An operator in wet gloves sets a carriage's travel speed with this knob, against about 0.02 N m of friction. It fits a plain 6 mm potentiometer shaft that ends 18 mm above the panel. Round the shaft, a threaded neck of 10 mm rises 4 mm, and its nut, 13 mm across flats, stands 2.5 mm high. The panel's scale marks begin 14.5 mm from the axis and must stay in sight. The knob has to show which mark it points at, and must come off for service. It works outdoors; 300 are needed a year.

At 300 a year I turn it from black acetal rod, which needs no mould and doesn't corrode.

The grip is 20 mm across at its foot and tapers to 18.5. At that radius 0.02 N m takes only about 2 N at the fingers. Twelve shallow flutes round the upper 9 mm give wet gloves a hold. Below, a 27 mm skirt ends 1 mm short of the scale marks.

The bore is 6.05 mm and 17 mm deep. The shaft's end meets its floor and so holds the knob 1 mm off the panel. A recess 17 mm wide and 4 mm deep clears the nut, which is 15 mm over its corners. An M3 set screw, 9 mm up, grips the shaft and lets the knob come off. A groove 1 mm wide across half the top is the pointer.

The model, in build123d:

```python
"""Speed knob; z = 0 is its underside, 1 mm above the panel."""

from build123d import *

KNOB_D = 20
KNOB_H = 22
KNOB_TOP_D = 18.5
KNOB_SKIRT_D, KNOB_SKIRT = 27, (2, 5.5)
KNOB_FLUTES, KNOB_FLUTE_D, KNOB_FLUTE_R, KNOB_FLUTE_Z = 12, 3, 10.3, 13
POINTER_W, POINTER_DEPTH = 1, 0.4
POT_SHAFT_D = 6
KNOB_SCREW_Z = 9
KNOB_BORE, KNOB_BORE_TOP, KNOB_RECESS = POT_SHAFT_D + 0.05, 17, (17, 4)
CUT = Mode.SUBTRACT
Y = Vector(0, 1, 0)


def rod(d, start, end, mode=Mode.ADD):
    """A round boss from one point to another."""
    way = Vector(end) - Vector(start)
    with Locations(Plane(start, z_dir=way)):
        Cylinder(d / 2, way.length, align=(Align.CENTER, Align.CENTER, Align.MIN), mode=mode)


def bore(d, start, end):
    rod(d, start, end, CUT)


def holes(d, places, way, depth):
    with Locations([Plane(at, z_dir=way) for at in places]):
        Cylinder(d / 2, depth, align=(Align.CENTER, Align.CENTER, Align.MIN), mode=CUT)


def axial_bore(d, z0, z1):
    bore(d, (0, 0, z0), (0, 0, z1))


def turned(*corners):
    """Half section of a turned piece, from (diameter, z) corners."""
    with BuildSketch(Plane.XZ) as section:
        with BuildLine():
            Polyline([(d / 2, z) for d, z in corners], close=True)
        make_face()
    return section.sketch


recess, high = KNOB_RECESS
with BuildPart() as part:
    revolve(turned((recess, 0), (KNOB_SKIRT_D, 0), (KNOB_SKIRT_D, KNOB_SKIRT[0]), (KNOB_D, KNOB_SKIRT[1]), (KNOB_TOP_D, KNOB_H - 1),
                   (KNOB_TOP_D - 2, KNOB_H), (0, KNOB_H), (0, high), (recess, high)), Axis.Z)
    with BuildSketch(Plane.XY.offset(KNOB_FLUTE_Z)):
        with PolarLocations(KNOB_FLUTE_R, KNOB_FLUTES, 180 / KNOB_FLUTES):
            Circle(KNOB_FLUTE_D / 2)
    extrude(amount=KNOB_H, mode=CUT)
    # Pointer, bore and set screw
    with BuildSketch(Plane.XY.offset(KNOB_H)):
        SlotCenterPoint((KNOB_D / 2, 0), (0, 0), POINTER_W)
    extrude(amount=-POINTER_DEPTH, mode=CUT)
    axial_bore(KNOB_BORE, 0, KNOB_BORE_TOP)
    holes(3, [(0, 0, KNOB_SCREW_Z)], Y, KNOB_D)

result = part.part
```
